In a punch tool, eight springs push this ring down. During each hit it stands on the guide sleeve while a driver moves down through it; between hits it rests on the driver's flange. Heights are from the top face of the sleeve's flange.

- Sleeve: opening for a 101 mm spigot, with a chamfered mouth. Two radial screws with 90 degree cone points, 3.3 mm below the face, hold the ring down. Eased, they must let it turn.
- Driver: 69.7 mm barrel; its flange is 87.5 mm across, with the top 1.8 mm below the face at rest. Stroke 10 mm.
- Springs: 19 mm across, on a 97 mm circle, lower ends at +8.7 mm. Together they press with 2.4 kN at rest and 5.0 kN at full stroke.
- Duty: 300 hits a minute, oiled, open to the air.
- Space: 140 mm diameter.
- Yearly need: 500.

The driver's flange strikes this ring 300 times a minute and the springs press on it, so it is 42CrMo4 at 48 HRC. Heavy tube saves drilling out the centre. The ring is turned, hardened, ground in the bore and phosphated.

The 70 mm bore leaves 0.15 mm a side on the barrel. The spigot is 101 mm across and 6.3 mm deep. Its vee groove runs all round, so the ring can turn once the screws are eased.

An 89.5 mm recess, 4.5 mm deep from below, takes the driver's flange at the given height. Between recess and vee about 3.8 mm of wall remains, helped by a 1 mm radius in the vee's root.

The springs reach out to 116 mm, so the flat top runs on to a 125.5 mm rim, 7.5 mm thick. Above the recess the ring is 10.5 mm thick where the springs press. Inside corners under load have 0.8 mm radii.

The part in build123d (millimetres):

```python
"""Support ring, way up as in use. z = 0 is the spigot's lower end, 6.3 mm below the top face of the sleeve's flange."""

from build123d import *

EDGE = 0.5  # broken edges
LEAD = 1  # lead-in of bores
RING_BORE = 70  # clears the driver's barrel
SUPPORT_D, SUPPORT_H, SUPPORT_RIM = 125.5, 15, 7.5
SHOULDER_D, SPIGOT_D, SPIGOT_H = 116, 101, 6.3
VEE_Z, VEE_DEPTH, VEE_ROOT, SUPPORT_FILLET = 3, 2.4, 1, 0.8
RECESS_D, RECESS_H = 89.5, 4.5  # takes the driver's flange
UP = (Align.CENTER, Align.CENTER, Align.MIN)


def turned(*corners):
    """Revolves a section, given as (diameter, z) corners, about z."""
    with BuildPart() as ring:
        with BuildSketch(Plane.XZ):
            Polygon(*[(d / 2, z) for d, z in corners], align=None)
        revolve(axis=Axis.Z)
    return ring.part


def band(inner, outer, z, height):
    """A ring of rectangular section."""
    return turned((inner, z), (outer, z), (outer, z + height), (inner, z + height))


def rims(part, *places):
    """The round edges about z at the given (diameter, z)."""
    return [e for e in part.edges().filter_by(GeomType.CIRCLE)
            if any(abs(2 * e.radius - d) < 0.01 and (e.arc_center - Vector(0, 0, z)).length < 0.01 for d, z in places)]


rim_z = SUPPORT_H - SUPPORT_RIM
vee_d = SPIGOT_D - 2 * VEE_DEPTH
with BuildPart() as ring:
    add(band(RING_BORE, SUPPORT_D, rim_z, SUPPORT_RIM))
    add(band(RING_BORE, SHOULDER_D, SPIGOT_H, rim_z - SPIGOT_H))
    add(band(RING_BORE, SPIGOT_D, 0, SPIGOT_H))
    add(turned((vee_d, VEE_Z), (SPIGOT_D, VEE_Z - VEE_DEPTH), (SPIGOT_D, VEE_Z + VEE_DEPTH)), mode=Mode.SUBTRACT)
    fillet(rims(ring, (vee_d, VEE_Z)), VEE_ROOT)
    Cylinder(RECESS_D / 2, RECESS_H, align=UP, mode=Mode.SUBTRACT)
    fillet(rims(ring, (RECESS_D, RECESS_H), (SPIGOT_D, SPIGOT_H), (SHOULDER_D, rim_z)), SUPPORT_FILLET)
    chamfer(rims(ring, (SUPPORT_D, rim_z), (SUPPORT_D, SUPPORT_H), (RING_BORE, SUPPORT_H), (RECESS_D, 0)), EDGE)
    chamfer(rims(ring, (SPIGOT_D, 0), (SHOULDER_D, SPIGOT_H)), EDGE / 2)
    chamfer(rims(ring, (RING_BORE, RECESS_H)), LEAD)

result = ring.part
```
